This part joins a landing leg to the underside of a drone's body. Datum: the point where the leg's axis meets the body's flat floor; X outward, Y along the body.
- The leg is a 20 x 1.5 mm aluminium tube, leaning 20° outward toward its foot. It must come out for replacement.
- Three M4 bolts come down through the floor at (-43.5, -3.8), (-15.3, 24.5) and (-7.8, -28).
- A level landing at twice full weight pushes 178 N straight up at the foot, 471 mm down the leg.
- In flight the tank hangs on the legs and pulls each one down with up to 110 N.
- Another bracket sits on the leg from 83 mm down.
- Wet, dusty, crop chemicals, 10 to 50 °C.
- 4,000 a year of this hand.

The landing load acts 161 mm outboard of the datum, so it tries to peel the inner edge of the part off the floor. The furthest bolt takes the most pull. A flat plate alone would bend there, so a deep rib runs from the barrel toward that bolt under the 3.5 mm plate.

The leg slides 68 mm into a barrel that ends 76 mm down, clear of the next bracket. The load's part across the leg is 61 N. Its moment about the middle of that grip is 61 N x 0.429 m = 26 N m, which gives an edge pressure of about 1.7 MPa.

A slit with two ears and two M3 cross screws clamps the tube, so it needs no hole here and can be replaced. The part is moulded in glass-filled nylon along the leg's axis, with one slide for the slit. The bore is then drilled to 20.2 mm and the bolt holes are drilled in a jig. A 20 mm bore would leave the 20 mm tube no clearance, and the bore's top 14 mm lies above the slit and can't spread, so a slightly large tube would jam there. The slit has room for the 0.6 mm that it closes to grip the tube. Even if only the slit 54 mm bears on the leg, the edge pressure is about 2.7 MPa, still low for this nylon. The plate's thin inner end and the clamp's grip against the tank's pull still need load tests.

The model, in CadQuery:

```python
"""Leg socket left. The origin is the datum, but Z runs up the leg's axis, so the body's floor slopes down 20 degrees toward +X."""

import math
import cadquery as cq

ARM_Z = 500
FLOOR_Z = -42
ROOT_BOLTS = (88, 128)
SKID_X = 267
SKID_Z = 15
LEG_D = 20
LEG_Y = 66
LEG_SPLAY = 20
LEG_DROP = ARM_Z + FLOOR_Z - SKID_Z
LEG_TOP_X = SKID_X - LEG_DROP * math.tan(math.radians(LEG_SPLAY))
LEG_FROM = 8
LEG_SOCKET_D = 20.2  # clears the tube above the slit, where the bore can't spread
LEG_SOCKET_L, LEG_PLATE_T, LEG_PLATE_SCREW = 76, 3.5, (98, 38)
LEG_CLAMP_X, LEG_CLAMP_Z, LEG_EAR, LEG_EAR_END, LEG_DRAFT = 17, (-38, -56), 4.5, -66, 0.7


def oblong(x0, x1, y0, y1, r=0):
    return [(x0, y0, r), (x1, y0, r), (x1, y1, r), (x0, y1, r)]


def inset(points, d):
    """The polygon (x, y, corner radius) with every side moved inward by d."""
    spots = [cq.Vector(x, y, 0) for x, y, _ in points]
    moved = []
    for k, (_, _, r) in enumerate(points):
        a = (spots[k] - spots[k - 1]).normalized()
        b = (spots[(k + 1) % len(spots)] - spots[k]).normalized()
        q = spots[k] + cq.Vector(0, 0, 1).cross(a + b) * (d / (1 + a.dot(b)))
        moved.append((q.x, q.y, r and r - d))
    return moved


def outline(points, z):
    corners = [(x, y) for x, y, _ in points]
    s = cq.Sketch().polygon(corners + corners[:1])
    for x, y, r in points:
        if r:
            s = s.reset().vertices(cq.selectors.NearestToPointSelector((x, y, 0))).fillet(r)
    return s.reset().moved(cq.Location((0, 0, z)))


def pad(points, z0, z1, draft, plane="XY"):
    d = abs(z1 - z0) * math.tan(math.radians(draft))
    return cq.Workplane(plane).placeSketch(outline(points, z0), outline(inset(points, d), z1)).loft(ruled=True)


def rod(d, length, draft):
    """A drafted rod that stands on the socket's lower end."""
    top = d / 2 - length * math.tan(math.radians(draft))
    return cq.Workplane(obj=cq.Solid.makeCone(d / 2, top, length, cq.Vector(0, 0, -LEG_SOCKET_L), cq.Vector(0, 0, 1)))


def polar(r, angle):
    return r * math.cos(math.radians(angle)), r * math.sin(math.radians(angle))


LEG_PLATE = cq.Plane(
    origin=(0, 0, 0),
    xDir=(math.cos(math.radians(LEG_SPLAY)), 0, -math.sin(math.radians(LEG_SPLAY))),
    normal=(math.sin(math.radians(LEG_SPLAY)), 0, math.cos(math.radians(LEG_SPLAY))),
)


def leg_socket_moulding():
    plate = [(-52, -12, 5), (-9, -38, 7), (16, -18, 6), (16, 14, 6), (-15, 35, 7), (-52, 3, 5)]
    web = (
        cq.Workplane("XY")
        .placeSketch(outline(oblong(-34, -9, -1.6, 1.6), 13), outline(oblong(-12.5, -9, -1, 1), -44))
        .loft()
    )
    above = cq.Workplane(LEG_PLATE).rect(200, 200).extrude(100)
    return (
        rod(25, LEG_SOCKET_L + 12, -LEG_DRAFT)
        .union(pad(oblong(9, 22, -LEG_EAR, LEG_EAR, 1), LEG_EAR_END, 4, -LEG_DRAFT))
        .union(web)
        .union(pad(plate, 0, -LEG_PLATE_T, LEG_SPLAY + 2, LEG_PLATE))
        .cut(above)
        .cut(rod(LEG_D - 0.2, LEG_SOCKET_L + 12, LEG_DRAFT))
        .cut(rod(LEG_D + 1.2, 2, 30))
        .cut(pad(oblong(-1.6, 1.6, -LEG_SOCKET_L - 1, -22), 24, 5, 1, "YZ"))
        .cut(pad(oblong(-1.6, 1.6, -24, 6), 24, 12.6, 1, "YZ"))
    )


def make_leg_socket_left():
    # the bore ends in the drill's point
    r = LEG_SOCKET_D / 2
    point = r / math.tan(math.radians(59))
    bore = (
        cq.Workplane("XZ")
        .polyline([(0, -LEG_SOCKET_L), (r, -LEG_SOCKET_L), (r, -LEG_FROM), (0, -LEG_FROM + point)])
        .close()
        .revolve(360, (0, 0, 0), (0, 1, 0))
    )
    clamp_screws = (
        cq.Workplane("XZ", origin=(0, -7, 0))
        .pushPoints([(LEG_CLAMP_X, z) for z in LEG_CLAMP_Z])
        .circle(3.4 / 2)
        .extrude(-14)
    )
    spots = [polar(r, 45) for r in ROOT_BOLTS] + [LEG_PLATE_SCREW]
    plate_holes = (
        cq.Workplane(LEG_PLATE)
        .pushPoints([(x - LEG_TOP_X, y - LEG_Y) for x, y in spots])
        .circle(4.5 / 2)
        .extrude(-(LEG_PLATE_T + 2))
    )
    return leg_socket_moulding().cut(bore).cut(clamp_screws).cut(plate_holes)


result = make_leg_socket_left()
```
